Four of these carry a 40 kg griddle plate and the heater under it. Each fixes to the plate's underside, a blind M6 thread 9.5 deep, and stands on a 2 mm sheet rail whose top is 48 mm lower. The rail has a slot 9.5 wide that points at the plate's middle. The plate reaches 350 °C and moves the pillar 1.4 mm along the slot, so nothing may clamp it there, yet the plate must not lift off. The load is up to 320 N down, and up to 320 N across the slot at the rail when somebody scrapes hard. Little heat should reach the rail, which sits at about 100 °C. The rail can be reached from below with a socket. 1,200 are needed a year.

The pillar has to be stiff, slide at one end and leak little heat. I turn it from 14 mm hexagon bar in cold-drawn 304. At 250 K over 48 mm its 170 mm² pass 15 x 170e-6 x 250 / 0.048 = 13 W; mild steel would pass about three times that.

The hexagon gives a spanner its grip and a broad shoulder at both ends. The upper M6 end is 8 mm long. 320 N across the slot, 49 mm down, makes 15.7 N·m. It takes 2.2 kN of preload on the shoulder's 7 mm half-width to keep the pillar from tipping, which spares the thread most of the bending while the plate is cold. At 350 °C that preload is gone: 304 grows 5e-6 x 330 = 1.65e-3 more than the mild steel plate, and 2.2 kN stretches the 4.6 mm relief by only 0.7e-3. A hard scrape then rocks the shoulder onto one edge, and the relief takes the 2.2 kN itself, about 135 MPa, with some bending on top. Annealed 304 yields near 105 MPa at that heat, so the bar must be cold-drawn, with a yield of at least 350 MPa cold; it keeps about 245 MPa hot.

Below, a 9 mm neck runs in the slot. It is 2.3 mm long, 0.3 more than the rail is thick. An M6 flange nut tightens against the neck's end, so the plate can slide but not lift. It must be a flange nut: its 14.2 mm flange spans the 9.5 mm slot, where a plain nut, 10 mm across flats, would barely catch. Both threads start from a 1.5 mm relief, which lets them run out short of the shoulder.

CAD program (FreeCAD, mm):

```python
"""Plate pillar. M6 at both ends; z = 0 is the plate's underside."""

import math

import FreeCAD as App
import Part
from FreeCAD import Vector

H = 315
T2 = 2
RAIL_Z = 210
CROSS_H = 40
PLATE_T = 15
PLATE_Z = H - PLATE_T
PILLAR_AF = 14
PILLAR_H = PLATE_Z - RAIL_Z - T2 - CROSS_H
NECK_D, NECK_L = 9, T2 + 0.3  # the nut seats on the neck, just clear of the rail
M6_STUD, NUT_STUD, M6_RELIEF_D, M6_RELIEF_L = 8, 10, 4.6, 1.5  # threaded ends, in the plate and under the rail
NECK_Z = -PILLAR_H - NECK_L


def stud(length):
    """An M6 end with its thread relief, up from z = 0."""
    relief = Part.makeCylinder(M6_RELIEF_D / 2, M6_RELIEF_L)
    thread = Part.makeCylinder(3, length - 0.5 - M6_RELIEF_L, Vector(0, 0, M6_RELIEF_L))
    tip = Part.makeCone(3, 2.5, 0.5, Vector(0, 0, length - 0.5))
    return relief.multiFuse([thread, tip])


corner_r = PILLAR_AF / 2 / math.cos(math.pi / 6)
corners = [
    Vector(corner_r * math.cos(i * math.pi / 3), corner_r * math.sin(i * math.pi / 3), -PILLAR_H)
    for i in range(6)
]
hexagon = Part.Face(Part.makePolygon(corners + corners[:1]))

pillar = hexagon.extrude(Vector(0, 0, PILLAR_H)).multiFuse([
    Part.makeCylinder(NECK_D / 2, NECK_L, Vector(0, 0, NECK_Z)),
    stud(M6_STUD),
    stud(NUT_STUD).rotated(Vector(0, 0, 0), Vector(1, 0, 0), 180).translated(Vector(0, 0, NECK_Z)),
])

result = pillar
Part.show(result)
```
